Inside a greased servo gearbox, this small gear turns freely on a fixed, hardened 1 mm pin and must turn as one with an aluminium wheel 0.8 mm thick with a round 2.5 mm bore. Measured up from that wheel's underside, it drives a second wheel between 1.2 and 2.2 mm, which has 32 teeth of module 0.3, 20 degrees and -0.55 shift, on an axis 5.85 mm away; another gear on the pin begins at 2.6 mm. It runs at some 4,400 rpm, passes 6.3 mN m when the servo stalls, and is needed 100,000 times a year.

Speed matters more than strength here. The stalled tooth force is 6.3 mN m / 1.05 mm = 6 N. Over 1 mm of width at module 0.3 that is 20 MPa, or some 65 MPa with form and notch. Brass carries it, runs well on a hardened pin and turns quickly from bar, so no separate bush is needed. The bore is 1.03 mm.

The 7 hobbed teeth are shifted by 0.55 against undercut. Over the lowest 0.8 mm they are turned down to stubs 2.52 mm across, which press into the wheel's round bore at any angle; the full teeth above form the shoulder. The interference is only 0.02 mm, since more would close the thin-walled bore.

A plain 1.6 mm collar tops it at 2.55 mm, so the next gear rubs on a ring and not on tooth ends.

CAD program (CadQuery, mm):

```python
"""Pinion 1."""

import math
import cadquery as cq

DECK = 17  # height of the gearbox floor in the servo; the gears are stacked up from it
LEAD_IN = 0.2
MODULE = 0.3
BACKLASH = 0.015


class Gear:
    def __init__(self, teeth, shift, addendum, angle, backlash=BACKLASH):
        self.teeth = teeth
        self.shift = shift
        self.addendum = addendum
        self.angle = angle
        self.backlash = backlash


PINIONS = [Gear(7, 0.55, 0.85, 20), Gear(7, 0.55, 0.85, 20), Gear(9, 0.55, 0.85, 20), Gear(9, 0.3, 0.9, 25)]  # motor, gears 1 to 3
WHEEL_T = {1: 0.8, 2: 1, 3: 1.5, 4: 3.6}  # 4 is the output
WHEEL_BORE = {1: 2.5, 2: 3, 3: 3}  # reamed round; the lands of the pinion's stub teeth grip it
SPIGOT_PRESS = {1: 0.02, 2: 0.03, 3: 0.03}  # less on the brass pinion, whose bore would close
RUNNING, BREAK = 0.03, 0.1
PIN_D = 1
POT_BORE = 1.5  # of all that the potentiometer's shaft passes: its bush, pinion 2 and the output
PINION_BORE = {1: PIN_D + RUNNING, 2: POT_BORE, 3: PIN_D + RUNNING}
PAD_H, WHEEL_GAP, END_PLAY, PLAY = 0.15, 0.4, 0.1, 0.05  # the wheels' faces stay apart through all of the end play
THRUST_D, THRUST_H = {1: 1.6, 2: 2.2, 3: 2}, 0.15  # plain collar on top of each pinion, so that no tooth ends rub
WHEEL_Z = {n: DECK + PAD_H + sum(WHEEL_T[k] + WHEEL_GAP for k in range(1, n)) for n in WHEEL_T}
GEAR_TOP = WHEEL_Z[4] + WHEEL_T[4]
PINION_L = {1: WHEEL_Z[3] - PLAY - WHEEL_Z[1], 2: WHEEL_Z[4] - END_PLAY - WHEEL_Z[2], 3: GEAR_TOP + THRUST_H - WHEEL_Z[3]}
MOTOR_PINION_L, MOTOR_PINION_PRESS = 1.6, 0.02  # pressed on until the ram meets the shaft's end
MOTOR_SHAFT = 1


def tip_d(gear):
    return MODULE * (gear.teeth + 2 * gear.addendum + 2 * gear.shift)


def root_d(gear):
    return MODULE * (gear.teeth - 2.5 + 2 * gear.shift)


def polar(r, angle):
    return r * math.cos(angle), r * math.sin(angle)


def half_tooth(gear, r):
    """The angle from a tooth's middle to its involute flank at radius r."""
    angle, pitch_r = math.radians(gear.angle), MODULE * gear.teeth / 2
    thickness = MODULE * (math.pi / 2 + 2 * gear.shift * math.tan(angle)) - gear.backlash
    roll = math.acos(min(pitch_r * math.cos(angle) / r, 1))
    return thickness / (2 * pitch_r) + math.tan(angle) - angle - math.tan(roll) + roll


def gear_body(gear, length):
    """Involute teeth, the first on +x."""
    tip_r, root_r = tip_d(gear) / 2, root_d(gear) / 2
    start_r = max(MODULE * gear.teeth / 2 * math.cos(math.radians(gear.angle)), root_r)
    radii = [start_r + (tip_r - start_r) * (k / 5) ** 1.5 for k in range(6)]
    flanks = [[polar(r, side * half_tooth(gear, r)) for r in radii] for side in (1, -1)]
    tooth = (
        cq.Workplane("XY")
        .lineTo(*flanks[0][0])
        .spline(flanks[0][1:], includeCurrent=True)
        .threePointArc((tip_r, 0), flanks[1][-1])
        .spline(flanks[1][-2::-1], includeCurrent=True)
        .close()
        .extrude(length)
    )
    body = cq.Workplane("XY").circle(root_r).extrude(length)
    for k in range(gear.teeth):
        body = body.union(tooth.rotate((0, 0, 0), (0, 0, 1), 360 * k / gear.teeth))
    return body


def pinion_sizes(n):
    """Length, bore and outside of the turned blank, as (radius, z) from the lower end; 0 is the motor's."""
    tip_r = tip_d(PINIONS[n]) / 2
    if n == 0:
        return MOTOR_PINION_L, MOTOR_SHAFT - MOTOR_PINION_PRESS, [(tip_r - BREAK, 0), (tip_r, BREAK), (tip_r, MOTOR_PINION_L)]
    spigot_r, teeth_top = (WHEEL_BORE[n] + SPIGOT_PRESS[n]) / 2, PINION_L[n] - THRUST_H
    return PINION_L[n], PINION_BORE[n], [(spigot_r - BREAK, 0), (spigot_r, LEAD_IN), (spigot_r, WHEEL_T[n]), (tip_r, WHEEL_T[n]),
                                         (tip_r, teeth_top), (THRUST_D[n] / 2, teeth_top), (THRUST_D[n] / 2, PINION_L[n])]


n = 1

length, bore, outside = pinion_sizes(n)
blank = (
    cq.Workplane("XZ")
    .polyline([(bore / 2, length), (bore / 2, BREAK), (bore / 2 + BREAK, 0), *outside])
    .close()
    .revolve(360, (0, 0, 0), (0, 1, 0))
)

result = blank.intersect(gear_body(PINIONS[n], length))
```
